Please design the grip for a small handwheel on a bench press. It stands square on the wheel's front face, 65 mm from the wheel's axis, and the worker winds with it, one or two turns at a time.

The wheel is cast aluminium. Its boss is 15 mm across at its flat front face, and has an M8 × 1.25 thread right through, 14 mm deep. Fingers pass behind the wheel, so nothing may stick out of the back. Winding takes about 40 N; allow for a tug of 150 N at the middle of the grip. It must stay tight in a workshop with oil and sweaty hands. 4,000 a year.

The weak place is where the grip enters the wheel. A thread relief of 6.4 mm diameter lets the shoulder seat flat, and a 150 N tug acts up to 39.5 mm from it: 5,925 N·mm / 25.7 mm³ = 230 MPa. Heat-treated 42CrMo4 bar carries that with room to spare, so the handle is one turned piece with its own thread.

The threaded end is 14 mm long and finishes flush with the back of the boss. The thread and shoulder alone can work loose as the worker winds to and fro. Both threads must therefore be degreased, and medium-strength thread locker put on the handle's thread before it is screwed down hard on its shoulder; once cured, the locker stands up to oil and sweat. The grip is 75 mm long and 12.5 mm thick, for most of a hand's width. It narrows to 10 mm at the wheel, which keeps the shoulder well inside the boss's 15 mm face, and ends in a low dome without a sharp edge.

Zinc plating stands up to sweat. The grip does not spin, which is acceptable for one or two turns at a time.

CAD program (FreeCAD, mm):

```python
"""Wheel handle."""

import math

import FreeCAD as App
import Part
from FreeCAD import Vector

M8 = 8
CHAMFER = 1
HANDLE_D, HANDLE_L, HANDLE_NECK_D, HANDLE_NECK_L, HANDLE_DOME = 12.5, 75, 10, 13, 2
HANDLE_THREAD, UNDERCUT_D, UNDERCUT_L = 14, 6.4, 2

dome_r = ((HANDLE_D / 2) ** 2 + HANDLE_DOME**2) / (2 * HANDLE_DOME)
dome_mid = math.asin(HANDLE_D / 2 / dome_r) / 2

points = [
    Vector(0, 0, HANDLE_L),
    Vector(0, 0, -HANDLE_THREAD),
    Vector(M8 / 2 - CHAMFER, 0, -HANDLE_THREAD),
    Vector(M8 / 2, 0, CHAMFER - HANDLE_THREAD),
    Vector(M8 / 2, 0, -UNDERCUT_L),
    Vector(UNDERCUT_D / 2, 0, -UNDERCUT_L),
    Vector(UNDERCUT_D / 2, 0, 0),
    Vector(HANDLE_NECK_D / 2, 0, 0),
    Vector(HANDLE_D / 2, 0, HANDLE_NECK_L),
    Vector(HANDLE_D / 2, 0, HANDLE_L - HANDLE_DOME),
]
dome = Part.Arc(
    points[-1],
    Vector(dome_r * math.sin(dome_mid), 0, HANDLE_L - dome_r * (1 - math.cos(dome_mid))),
    points[0],
).toShape()

profile = Part.Face(Part.Wire(Part.makePolygon(points).Edges + [dome]))
handle = profile.revolve(Vector(0, 0, 0), Vector(0, 0, 1), 360)

result = handle
Part.show(result)
```
